Could you design the plug that closes the front end of a toy grabber's stick and carries its return spring? The stick is a flat tube, 22 × 12 mm with 4 mm corners and 1.3 mm wall. Take the middle of its end face as datum.

A 2 mm steel rod comes out of the tube 4.5 mm off the middle, along the wide direction, and slides 12.5 mm. Both its ends are already fitted or headed, 4.4 mm across, when your part goes on. The spring sits round the rod: 6.5 mm outside diameter, 0.6 mm wire, pushing onto the plug with 4.5 to 11 N. It is put on before the head is closed, so the plug must stay in place by itself under that push.

The head's shoulder stands 1.8 mm ahead of the tube and presses through your part with up to 150 N, round the edge only. Inside a central area 20 mm wide, only the spring's bore may be entered. 200,000 a year.

A part that a steel rod rubs against should be slippery, so this is a small acetal moulding, made in a two-part tool.

The flange is 1.7 mm thick, which leaves 0.1 mm before the head's shoulder. It is 21.6 × 11.6 mm, just inside the tube's outline, so it passes the thrust straight into the tube's wall. A hollow spigot 2.5 mm deep locates it in the bore with 0.1 mm clearance all round. The spring pushes it inward, so it needs no snap or glue.

The rod can't be threaded through, because its head is larger than any useful guide. A slot 2.4 mm wide therefore runs in from one side to the rod's line. The plug goes over the rod sideways and is then pushed into the tube, whose wall closes the slot.

Round the rod a raised pilot, 5.0 mm across and 1.2 mm high, centres the spring's 5.3 mm bore.

CAD program (CadQuery, mm):

```python
"""Spring seat. A plug for the shaft's front end, which meets it at z = 0. It guides the rod, and keeps the spring loaded before the head goes on."""

import cadquery as cq

RIB_DRAFT = 0.5
FLOAT = 0.3
BREAK = 0.5  # radius of a broken edge
LEAD_IN = 0.3
ROD_Y = 4.5
ROD_GUIDE = 2.4
SPRING_WIRE = 0.6
SPRING_D = 6.5
SEAT_FLANGE, SEAT_SPIGOT, SEAT_PILOT, SEAT_WALL, SEAT_PLAY = 1.7, 2.5, 1.2, 1.2, 0.1
SHAFT_WIDE, SHAFT_THICK, SHAFT_CORNER = 22, 12, 4
SHAFT_WALL = 1.3
SHAFT_PLAY = 0.2


def shaft_section(inset):
    return (
        cq.Sketch()
        .rect(SHAFT_WIDE - 2 * inset, SHAFT_THICK - 2 * inset)
        .vertices()
        .fillet(SHAFT_CORNER - inset)
    )


pilot = (SPRING_D - FLOAT) / 2 - SPRING_WIRE

flange = (
    cq.Workplane("XY")
    .placeSketch(shaft_section(SHAFT_PLAY))
    .extrude(SEAT_FLANGE, taper=RIB_DRAFT)
    .faces(">Z")
    .edges()
    .fillet(BREAK)
)
spigot = (
    cq.Workplane("XY")
    .placeSketch(shaft_section(SHAFT_WALL + SEAT_PLAY))
    .extrude(-SEAT_SPIGOT, taper=RIB_DRAFT)
    .faces("<Z")
    .edges()
    .fillet(BREAK)
)
# The spigot's hollow widens toward its open end
hollow = (
    cq.Workplane("XY")
    .placeSketch(shaft_section(SHAFT_WALL + SEAT_PLAY + SEAT_WALL))
    .extrude(-SEAT_SPIGOT, taper=-RIB_DRAFT)
)
spring_pilot = (
    cq.Workplane("XZ")
    .polyline([(0, 0), (pilot, 0), (pilot - LEAD_IN, SEAT_PILOT), (0, SEAT_PILOT)])
    .close()
    .revolve(360, (0, 0, 0), (0, 1, 0))
    .translate((ROD_Y, 0, SEAT_FLANGE))
)
# The rod enters this slot from the side, and the shaft's wall then shuts it
slot = (
    cq.Workplane("XY")
    .center(SHAFT_WIDE / 2, 0)
    .slot2D(2 * (SHAFT_WIDE / 2 - ROD_Y) + ROD_GUIDE, ROD_GUIDE)
    .extrude(SEAT_FLANGE + SEAT_PILOT, both=True)
)

result = flange.union(spigot).cut(hollow).union(spring_pilot).cut(slot)
```
